Between a motor's housing and the terminal box on top of it, water and dust must be kept out to IP54. Measured from the middle of the joint, the housing offers a flat band reaching 31 mm to each side and 53 mm to the rear, where the housing ends, and the box's base is 64.5 x 108.5 mm. The box stands on a raised metal pad of its own, 50 x 95 mm with 9 mm corner cuts, which holds the rest of its base 1.2 mm above the housing. All screws and cable openings lie inside the pad. The housing warms to about 90 °C. Each of 2,000 motors a year takes one.

Because screws and openings all lie inside the pad, a plain closed frame round it seals everything at once and needs no holes.

The pad sets the gap at 1.2 mm. A 1.5 mm sheet is then squeezed by a fifth and can't be crushed by over-tightening. Nitrile rubber of 50 Shore A stands the warmth and is cut on a steel-rule die.

The window is 51 x 96 mm and follows the pad's cut corners with 0.5 mm of play, so the pad itself centres the gasket. The outside is 61 x 105.5 mm. That keeps it 0.5 mm inside the edges of the housing's band, 0.25 mm inside the housing's rear end and 1.5 mm inside the ends of the box. The rubber left is 5 mm wide along the sides and 4.75 mm at the ends.

The part in build123d (millimetres):

```python
"""Box gasket."""

import math
from build123d import *

GASKET = 1.5
THIN_GASKET = 1
THIN_GASKET_W = 3.2
LAND_D = 8.5  # the seat round a cover's screw; the gasket passes inside it
TOP_BAND = 31
BOSS_HALF = 58.5
COVER_SCREW_AT = 49.5
COVER_POST = 6.5  # how far a corner post reaches past its screw
COVER_LID_HALF = BOSS_HALF - 0.4
BOX_W = 64.5
BOX_L = 108.5
BOX_R = 2.5
BOX_TOP_W, BOX_TOP_L = 68, 111
BOX_WALL = 3
BOX_FRONT_WALL = 6
BOX_POST = 7.5
BOX_PAD, BOX_PAD_CUT = (50, 95), 9  # the box stands on this pad, inside its gasket
LID_SCREWS = (27.5, 48.5)
QUARTERS = [(1, 1), (-1, 1), (-1, -1), (1, -1)]


def four(x, y):
    return [(i * x, j * y) for i, j in QUARTERS]


def all_round(quarter):
    """A closed line from the corners of its first quarter, mirrored about both axes."""
    half = quarter + [(-x, y, r) for x, y, r in quarter[::-1]]
    return half + [(-x, -y, r) for x, y, r in half]


def rounds(corners):
    """Each corner of a closed line, as (point,) if it is sharp, or as (start, middle, end, centre) of its arc."""
    out = []
    for before, corner, after in zip(corners[-1:] + corners, corners, corners[1:] + corners[:1]):
        point = Vector(corner[:2])
        if len(corner) == 2:
            out.append((point,))
            continue
        back, on = ((Vector(c[:2]) - point).normalized() for c in (before, after))
        half, inward = math.radians(back.get_angle(on)) / 2, (back + on).normalized()
        leg, centre = corner[2] / math.tan(half), point + inward * (corner[2] / math.sin(half))
        out.append((point + back * leg, centre - inward * corner[2], point + on * leg, centre))
    return out


def outline(corners, plane=Plane.XY):
    """A face through corners (x, y), or (x, y, radius) where one is rounded."""
    area = sum(a[0] * b[1] - b[0] * a[1] for a, b in zip(corners, corners[1:] + corners[:1]))
    turns = [turn[:3] for turn in rounds(corners if area > 0 else corners[::-1])]
    edges = []
    for turn, following in zip(turns, turns[1:] + turns[:1]):
        edges += [Edge.make_three_point_arc(*turn)] if len(turn) > 1 else []
        edges.append(Edge.make_line(turn[-1], following[0]))
    with BuildSketch(plane) as face:
        add(Face(Wire(edges)))
    return face.sketch


def boss_room(half, post):
    """The inside of the rear boss and of the feedback housing: a square with a post in each corner."""
    edge = COVER_SCREW_AT - post
    return all_round([(half, edge, 2), (edge, edge, post), (edge, half, 2)])


def box_outline(width, length, radius):
    return [(x, y, radius) for x, y in four(width / 2, length / 2)]


def box_room(grow):
    """The inside of the box: a thicker front wall for the glands, and a post in each corner."""
    x, rear, front = BOX_W / 2 - BOX_WALL + grow, BOX_L / 2 - BOX_WALL + grow, BOX_L / 2 - BOX_FRONT_WALL + grow
    post = BOX_POST - grow
    px, py = LID_SCREWS[0] - post, LID_SCREWS[1] - post
    right = [(px, -front, 0.8), (px, -py, post - 2), (x, -py, 1), (x, py, 1), (px, py, post - 1), (px, rear, 1)]
    return right + [(-a, b, r) for a, b, r in right[::-1]]


def box_pad(grow=0.0):
    x, y, cut = BOX_PAD[0] / 2 + grow, BOX_PAD[1] / 2 + grow, BOX_PAD_CUT + grow * (2 - math.sqrt(2))
    return all_round([(x, y - cut, 3), (x - cut, y, 3)])


def inside_lands(half_x, half_y, screws):
    """A gasket's outline, notched at the corners so that the lands hold it in place."""
    r = LAND_D / 2 + 0.2
    x, y = screws[0] - r, screws[1] - r
    return all_round([(half_x, y, 1), (x, y, r), (x, half_y, 1)])


GASKETS = {  # drawn as cut, so a tenth of their thickness into each face
    "Box gasket": (box_outline(2 * TOP_BAND - 1, BOX_L - 3, BOX_R), box_pad(0.5), GASKET),
    "Box lid gasket": (inside_lands(BOX_TOP_W / 2 - 0.2, BOX_TOP_L / 2 - 0.2, LID_SCREWS), box_room(-0.1), GASKET),
    "Feedback gasket": (inside_lands(COVER_LID_HALF, COVER_LID_HALF, (COVER_SCREW_AT, COVER_SCREW_AT)), boss_room(COVER_LID_HALF - THIN_GASKET_W, COVER_POST + 1.1), THIN_GASKET),
}


def flat_piece(corners, window, thickness):
    with BuildPart() as piece:
        with BuildSketch():
            add(outline(corners))
            if window:
                add(outline(window), mode=Mode.SUBTRACT)
        extrude(amount=thickness)
    return piece.part


result = flat_piece(*GASKETS['Box gasket'])
```
